A glass lifter keeps a reserve of vacuum in two small steel tanks, so that a pane stays held if a pump stops. You are designing the shell of one tank.

Its space in the box is 84 mm wide and 162 mm long, and flat end caps of 3 mm have to fit within that length. From the middle of the shell, two round steel bosses of 22 mm are welded into its top, 46 mm to each side. A foot is welded underneath.

The reserve must be at least 0.5 L. The pumps can draw it down to -85 kPa. Every joint has to be leak-tight, and the tank is painted outside only. The lifter works outdoors, but the tank is inside a closed box. We need 400 a year.

Round tube is the natural shell for a vacuum: outside pressure only squeezes it evenly. At 76 mm across it leaves a few millimetres in the 84 mm space. Cut to 142 mm, it is 148 mm long with its caps, which leaves room to lower it into the box.

With a 2 mm wall the bore is 72 mm, and the volume is 0.58 L. Strength doesn't set that wall: even a full vacuum gives 0.1 MPa × 38 / 2 = 1.9 MPa. Nor does buckling, which is how a thin tube gives way to outside pressure: even a long tube of this section stands 2 × 210,000 MPa / 0.91 × (2 / 76)³ = 8.4 MPa, over 80 times a full vacuum. The 2 mm is there for the welds, since thinner steel burns through easily and every seam must be tight.

Two 22.2 mm holes, 92 mm apart, go through the top wall only. The bosses drop in with 0.1 mm all round, ready to weld.

S235 welds well and is cheap. The tube is sawn square and drilled, with no other work.

The model, in CadQuery:

```python
"""Tank tube."""

import cadquery as cq

TANK_D = 76
TANK_WALL = 2
TANK_LENGTH = 142
TANK_PORT = 46
BOSS_HOLE = 22.2

tube = (
    cq.Workplane("XZ")
    .circle(TANK_D / 2)
    .circle(TANK_D / 2 - TANK_WALL)
    .extrude(TANK_LENGTH / 2, both=True)
)
boss_holes = (
    cq.Workplane("XY")
    .pushPoints([(0, -TANK_PORT), (0, TANK_PORT)])
    .circle(BOSS_HOLE / 2)
    .extrude(TANK_D)
)

result = tube.cut(boss_holes)
```
